- Keeps a drone's battery tray, and the rails it hangs on, from creeping fore and aft.
- It sits round a 12 mm carbon rail, between a hanger fixed to the aircraft and one fixed to the tray.
- Datum: midway between the hangers, on the rail's axis. The hangers' faces are at ±10 mm. Each has a recess 21.6 across round the rail, in which a rubber grommet ends at ±11 mm.
- The rail has a 2.9 mm cross hole at the datum and is pushed through the part at assembly.
- Load: tray, battery and camera weigh 7 kg. At 3 g along the rails, two of these parts share 206 N, about 100 N each.
- Outdoors, with vibration.
- 4,000 a year.

The load runs straight from one hanger to the other, so the part is a plain sleeve in compression: 6061-T6 bar, turned, drilled and anodised.

It is 19.6 mm long, which leaves 0.2 mm to each hanger's face. Its outside is 18.5 mm, smaller than the recesses, so under load it enters both and comes to rest on the rubber, after 1.2 mm at each end. The stop is soft, at the price of that small play.

The bore is 12.2 mm, so the rail slides through easily, and both ends have 0.5 mm chamfers, inside and out.

A cross hole lines up with the rail's. One wall is drilled 2.9 mm; the other is tapped M2.5 through its 3.15 mm, about seven threads. A single screw then pins the sleeve to the rail without a nut. The screw only keeps the sleeve in place, since the 100 N passes through its ends.

CAD program (FreeCAD, mm):

```python
"""Rail stop."""

import FreeCAD as App
import Part
from FreeCAD import Vector

LEAD_IN = 0.5
CLEAR = {2: 2.4, 2.5: 2.9, 3: 3.4}
RAIL_D = 12
HANGER_T = 8
UPPER_HANGER_Y, LOWER_HANGER_Y = 94, 122
RAIL_STOP_D, RAIL_STOP_BORE = 18.5, RAIL_D + 0.2  # sleeves pinned to the rails between the hangers keep rails and tray from creeping
RAIL_STOP_L = LOWER_HANGER_Y - UPPER_HANGER_Y - HANGER_T - 0.4

base = Vector(0, 0, -RAIL_STOP_L / 2)
stop = Part.makeCylinder(RAIL_STOP_D / 2, RAIL_STOP_L, base)
stop = stop.cut(Part.makeCylinder(RAIL_STOP_BORE / 2, RAIL_STOP_L, base))
stop = stop.makeChamfer(LEAD_IN, [e for e in stop.Edges if isinstance(e.Curve, Part.Circle)])
for side, d in ((1, CLEAR[2.5]), (-1, 2.5)):  # the screw passes one wall and the rail, and is tapped into the other wall
    stop = stop.cut(Part.makeCylinder(d / 2, RAIL_STOP_D, Vector(0, 0, 0), Vector(side, 0, 0)))

result = stop
Part.show(result)
```
